In a submarine's claw, a push rod on the centreline opens and shuts two jaws at once. Each jaw has a crank with a 6 mm pin. The yoke on the rod's end must move both pins.

- The rod ends in an M8 stud, which stands 11 mm out of a washer on the rod's shoulder.
- With the jaws shut, the pins are 24 mm in front of that washer and 24.5 mm either side of the centreline. Over a stroke of 47 mm they swing in to 15 mm, and out again to 24.5.
- Each pin is of stainless 316, and is held at both ends by cranks, whose inner faces are 15.6 mm apart.
- Crank shafts leave 43 mm free on each side of the centreline.
- Pulling back shuts the jaws, with up to 1,300 N shared by both pins.
- Oil-free, in sea water with sand.

One claw a year, so one yoke.

The pins travel on arcs while the rod goes straight, so the yoke needs a crosswise slot for each. The slots are 6.1 mm wide and open outward. The pins slide in from the sides, and sand can leave the same way. Each slot's inner end leaves a pin at 15 mm with 1 mm to spare.

A plate 15 mm thick fits between the cranks with 0.3 mm on each side. Rolled faces and jet-cut edges are too coarse for that and for the slots' 0.1 mm of play, so a water jet cuts only the outline; both faces are milled to 15 mm, and the slots to 6.1 mm.

The yoke is of aluminium bronze CuAl10Ni5Fe4, and not of stainless 316 like the pins. A round pin touches the slot's flat side only along a line. In a stainless yoke, with 650 / 15 = 43 N/mm and a contact modulus of 106,000 MPa, the pressure there would be √(43 × 106,000 / (π × 3)) = about 700 MPa, over three times the yield. Stainless that slides dry on stainless under such a load galls, and can seize with the claw shut. With the less stiff bronze the contact modulus is about 82,000 MPa, and the pressure √(43 × 82,000 / (π × 3)) = about 610 MPa. That is still well over the yield, so the bronze too beds in a little along that line, but it resists galling on the pins.

The lip in front of the slot does the pulling. With the jaws shut, the pin is 13.6 mm from the slot's root: 650 × 13.6 / (15 × 5.95² / 6) = 100 MPa, under half of the bronze's yield.

The yoke is 62 mm wide, and tapers at the back toward the rod. There an M8 thread, 13 mm deep, takes the stud.

The part in FreeCAD (millimetres):

```python
"""Yoke, of aluminium bronze CuAl10Ni5Fe4, which doesn't gall on the stainless crank pins."""

import math
import FreeCAD as App
import Part
from FreeCAD import Vector

SIDES = STARBOARD, PORT = -1, 1
CLAW_PIVOT = 555
LINK_SWING = 88
CRANK_L = 34
CRANK_PIN_D = 6
YOKE_T = 15
X = Vector(1, 0, 0)


def polar(r, degrees):
    return Vector(r * math.cos(math.radians(degrees)), r * math.sin(math.radians(degrees)), 0)


def slot(x, y, length, d):
    """A slot along y, centred on (x, y), with length between the centres of its ends, through the yoke's thickness."""
    r = d / 2
    low, high = y - length / 2, y + length / 2
    z = -YOKE_T / 2
    a, b = Vector(x - r, low, z), Vector(x + r, low, z)
    c, e = Vector(x + r, high, z), Vector(x - r, high, z)
    wire = Part.Wire([
        Part.Arc(a, Vector(x, low - r, z), b).toShape(),
        Part.LineSegment(b, c).toShape(),
        Part.Arc(c, Vector(x, high + r, z), e).toShape(),
        Part.LineSegment(e, a).toShape(),
    ])
    return Part.Face(wire).extrude(Vector(0, 0, YOKE_T))


CRANK_SHUT = -90 - LINK_SWING / 2
YOKE_X = CLAW_PIVOT + polar(CRANK_L, CRANK_SHUT).x
YOKE_BACK = YOKE_X - 24


def make_yoke():
    """The crank pins run in its two slots. Drawn with the jaws shut; x runs forward along the rod from the arm's lift axis, and the washer's front face is at YOKE_BACK."""
    outline = [(YOKE_BACK, -10), (YOKE_X - 10, -31), (YOKE_X + 9, -31), (YOKE_X + 9, 31), (YOKE_X - 10, 31), (YOKE_BACK, 10)]
    points = [Vector(x, y, -YOKE_T / 2) for x, y in outline]
    yoke = Part.Face(Part.makePolygon(points + points[:1])).extrude(Vector(0, 0, YOKE_T))
    for side in SIDES:
        yoke = yoke.cut(slot(YOKE_X, side * 34, 40, CRANK_PIN_D + 0.1))
    return yoke.cut(Part.makeCylinder(8 / 2, 19, Vector(YOKE_BACK, 0, 0), X))


result = make_yoke()
Part.show(result)
```
